- Closes one side of a toy's gearbox, carries the wheel's axle and keeps the tyre's dirt inside. 200,000 a year.
- Datum: axle line; z outward from the toy's middle, u across, w up, mm.
- Gearbox rim at z 10.4: w 0 to 22.5, 32 wide above, 19 below. Screws 2 mm at (±14, 7.3); locating holes 2.08 at (−4.4, 20.4) and (9.2, 2.6).
- Axle 3 mm, up to 640 rpm. Tyre radius 12, from z 12.1, loaded at z 15 with up to 20 N. The hub's collar, bore 5.8, begins at z 12.4.
- Gear pins 1 mm at (2.7, 15.1), end z 11.1, and (2.7, 7.5), end z 10.4. Their gears end at z 9.9 and 7.8.
- Motor tags come through at (−9.8, 14.3), ±3.3 across; two 0.7 wires rise from them. Between the tags stand the motor's end boss, 4 across, to z 10.9, and a capacitor, 3.6 across, to z 12.4.
- The tyre is already walled below a line from w 5.1 at z 13.6 to w 14.6 at z 28.

The axle turns in this piece, so the material should be a bearing in itself: acetal, injection moulded and drawn along the axle.

The plate is 1.2 mm thick and leaves 0.5 mm to the tyre. From it a bearing boss, 5.2 mm across with a 3.08 mm bore, reaches to z 15.5. That is just past the load at z 15, so the axle hardly bends. At the boss's root 20 N makes 20 x 3.4 = 68 N mm, about 6 MPa. The boss also enters the hub's collar, which keeps hair off the axle.

Over the wheel stands a half-round arch, 0.6 mm clear of the tyre. Its lower edge slopes to take over where the existing wall stops.

Inside, blind seats shut in the gear pins, and their bosses end 0.15 mm from the gears to set the end play. Two pegs line the bearing up before the screws pull. A small fork above the tags grips the wires and spares their solder joints.

CAD program (CadQuery, mm):

```python
"""Gearbox cover."""

import math
import cadquery as cq

WALL = 1.2
DRAFT = 0.6
LEAD_IN = 0.3
WHEEL_R = 12
WHEEL_GAP = 0.6
ARCH_EDGE = ((14.8, 5.5), (19.3, 7.8), (26.2, 13.7))
ARCH_R, ARCH_T = WHEEL_R + WHEEL_GAP, 1.1
CLEAR_D = 2.4
MODULE = 0.4
STAGES = ((9, 27), (10, 28), (10, 30))
CENTRES = [MODULE * sum(stage) / 2 for stage in STAGES]
SECOND_ANGLE, FIRST_ANGLE, MOTOR_ANGLE = 70, 90.5, -6.5


def polar(r, angle):
    """The vector of length r at an angle in degrees from +x."""
    return cq.Vector(r * math.cos(math.radians(angle)), r * math.sin(math.radians(angle)), 0)


SECOND = polar(CENTRES[2], SECOND_ANGLE)
FIRST = SECOND + polar(CENTRES[1], FIRST_ANGLE)
MOTOR = FIRST + polar(CENTRES[0], MOTOR_ANGLE)
CASE_OUTLINE = ((9.6, 0), (16.1, 6.5), (16.1, 22.5))
CASE_HALF = 10.4
COVER_OUT = CASE_HALF + WALL
COVER_SCREWS = ((-14, 7.3), (14, 7.3))
PEGS, PEG_D, PEG_LONG = ((-4.4, 20.4), (9.2, 2.6)), 2, 2.5
SECOND_FACE = (6, 7.8)
FIRST_FACE = (8.2, 9.9)
END_PLAY = 0.15
PIN_SEAT_D = 1.02
PIN_LONG = 10
PINS = ((FIRST, 1.1, FIRST_FACE), (SECOND, 0.4, SECOND_FACE))  # place, foot, faces of its gear
RUNNING_PLAY = 0.08
PIN_BOSS_D = 3
AXLE_D = 3
BEARING_END, BEARING_D, EAR_R = 15.5, 5.2, 4  # the bearing ends beyond the middle of the tread
MOTOR_BOSS_D = 5
TAG_OUT = 3.3
CLIP_W, CLIP_SIZE, CLIP_SLOT = 19.8, (1.2, 2, 2.2), 1.3


def both_sides(half):
    """A closed outline from its right half."""
    return [*half, *((-x, y) for x, y in reversed(half))]


def post(d, z0, z1, draft=DRAFT):
    """A round post or core pin from its root at z0 to its tip at z1, where it is d across."""
    root = d + 2 * abs(z1 - z0) * math.tan(math.radians(draft))
    cone = cq.Solid.makeCone(root / 2, d / 2, abs(z1 - z0), cq.Vector(0, 0, z0), cq.Vector(0, 0, z1 - z0))
    return cq.Workplane(obj=cone)


def pilot(z0, z1, d):
    """A cored hole from its mouth at z0, where it is d across, up to z1, with a lead-in."""
    deep = z1 - z0
    return (
        cq.Workplane("XZ", origin=(0, 0, z0))
        .polyline([(0, 0), (d / 2 + LEAD_IN, 0), (d / 2, LEAD_IN), (d / 2, deep), (0, deep)])
        .close()
        .revolve(360, (0, 0, 0), (0, 1, 0))
    )


def case_plate(inset=0.0):
    return (
        cq.Workplane("XY", origin=(0, 0, CASE_HALF))
        .polyline(both_sides(CASE_OUTLINE))
        .close()
        .offset2D(-inset, "intersection")
        .extrude(WALL)
        .edges("|Z and >Y")
        .fillet(7 - inset)
        .edges("|Z")
        .edges(">>Y[1]")
        .fillet(3 - inset)
    )


def make_arch():
    long = ARCH_EDGE[-1][0] - COVER_OUT
    lean = long * math.tan(math.radians(DRAFT))
    side = (
        cq.Workplane("ZY")
        .polyline([(0, ARCH_EDGE[0][1]), *ARCH_EDGE, (0, ARCH_EDGE[-1][1])])
        .close()
        .extrude(2 * ARCH_R, both=True)
    )
    return (
        cq.Workplane("XZ")
        .polyline([
            (ARCH_R, COVER_OUT),
            (ARCH_R + ARCH_T, COVER_OUT),
            (ARCH_R + ARCH_T - lean, COVER_OUT + long),
            (ARCH_R + lean, COVER_OUT + long),
        ])
        .close()
        .revolve(180, (0, 0, 0), (0, 1, 0))
        .intersect(side)
    )


def make_cover():
    inside = cq.Workplane("XY", origin=(0, 0, CASE_HALF))
    ear = inside.circle(EAR_R).extrude(WALL)
    tags = (
        inside.pushPoints([(-MOTOR.x, MOTOR.y)])
        .slot2D(2 * TAG_OUT + 2.2, MOTOR_BOSS_D - 0.4)
        .extrude(WALL)
    )
    screws = inside.pushPoints(COVER_SCREWS).circle(CLEAR_D / 2 - 0.05).extrude(WALL)
    cover = (
        case_plate(0.1)
        .union(ear)
        .cut(tags)
        .cut(screws)
        .union(make_arch())
        .union(post(BEARING_D, COVER_OUT, BEARING_END))
        .cut(pilot(CASE_HALF, BEARING_END, AXLE_D + RUNNING_PLAY))
    )
    # A fork over the motor's tags grips its two wires, relieves their solder joints and holds them upright.
    fork = (
        cq.Workplane("XY", origin=(-MOTOR.x, CLIP_W, COVER_OUT))
        .rarray(CLIP_SLOT + CLIP_SIZE[0], 1, 2, 1)
        .box(*CLIP_SIZE, centered=(True, True, False))
    )
    cover = cover.union(fork)
    # Blind seats shut the gear pins in; their bosses set the gears' end play.
    cover = cover.union(post(2.4, COVER_OUT, COVER_OUT + 0.6).translate(FIRST))
    for spot, foot, face in PINS:
        boss = post(PIN_BOSS_D, CASE_HALF, face[1] + END_PLAY)
        seat = pilot(face[1] + END_PLAY, foot + PIN_LONG + 2 * END_PLAY, PIN_SEAT_D)
        cover = cover.union(boss.translate(spot)).cut(seat.translate(spot))
    for x, y in PEGS:
        cover = cover.union(post(PEG_D - 0.04, CASE_HALF, CASE_HALF - PEG_LONG).translate((x, y, 0)))
    return cover.edges("<Z").chamfer(LEAD_IN)


result = make_cover()
```
